- Carries the toothed rack along which a travelling tower drives itself, on a 20 mm steel bed plate.
- Datum: x = 0 at the rack's end, y = 0 on its pitch line, z = 0 on the bed.
- Rack: 2161 long, 35 high, from y = -4 (tooth tips) to y = 36 (back). Nine clearance holes for M10 at y = 22, the first at x = 80, then every 250.
- The rack's underside must lie at z = 19.5, level with the guide rails' seats on the same bed, and parallel to them.
- The pinion is on the -y side; its underside runs at z = 22.5 as far as y = 4.
- Cover walls slide past and leave room from y = -8 to 60.
- Load: 15 kN along the rack, and 5.5 kN pushing it toward +y.
- Dust and spatter, under covers.
- 24 a year.

The rack must end up straight and level with rails on a bed that welding will distort. So the seat is a plain S235 bar, 60 × 22 mm, laser-cut and welded on first. Its lane is milled afterwards, together with the rails' lanes.

The cut goes 2.5 mm deep and leaves the 19.5 mm that the rack needs. It runs out at the tooth side, where the pinion passes 3 mm above it. At y = 36 it leaves a shoulder 20 mm wide. The pinion pushes the rack away with 5.5 kN, straight against this shoulder, so the shoulder both aligns the rack and holds it.

Nine M10 threads go through the full 19.5 mm. At about 38 kN each and a friction of 0.15 they hold 51 kN along the rack, against 15. The bar spans y = -4 to 56, inside the covers' gap.

The model, in FreeCAD:

```python
"""Rack seat."""

import math
import FreeCAD as App
import Part
from FreeCAD import Vector

SEAT_T = 22
LANE_FLOOR = 19.5
RACK_SEAT_W = 60
RACK_MODULE = 4
RACK_TEETH = 172
RACK_BAR = 40

RACK_L = RACK_TEETH * math.pi * RACK_MODULE
RACK_BOLTS = [(80 + 250 * k, 22) for k in range(9)]

RACK_LANE = (-RACK_MODULE - 4, RACK_BAR - RACK_MODULE)

bar = Part.makeBox(math.floor(RACK_L), RACK_SEAT_W, SEAT_T, Vector(0, -RACK_MODULE, 0))
lane = Part.makeBox(RACK_L, RACK_LANE[1] - RACK_LANE[0], SEAT_T - LANE_FLOOR, Vector(0, RACK_LANE[0], LANE_FLOOR))
bar = bar.cut(lane)
holes = [Part.makeCylinder(10 / 2, LANE_FLOOR, Vector(x, y, 0)) for x, y in RACK_BOLTS]
bar = bar.cut(holes)

result = bar.removeSplitter()
Part.show(result)
```
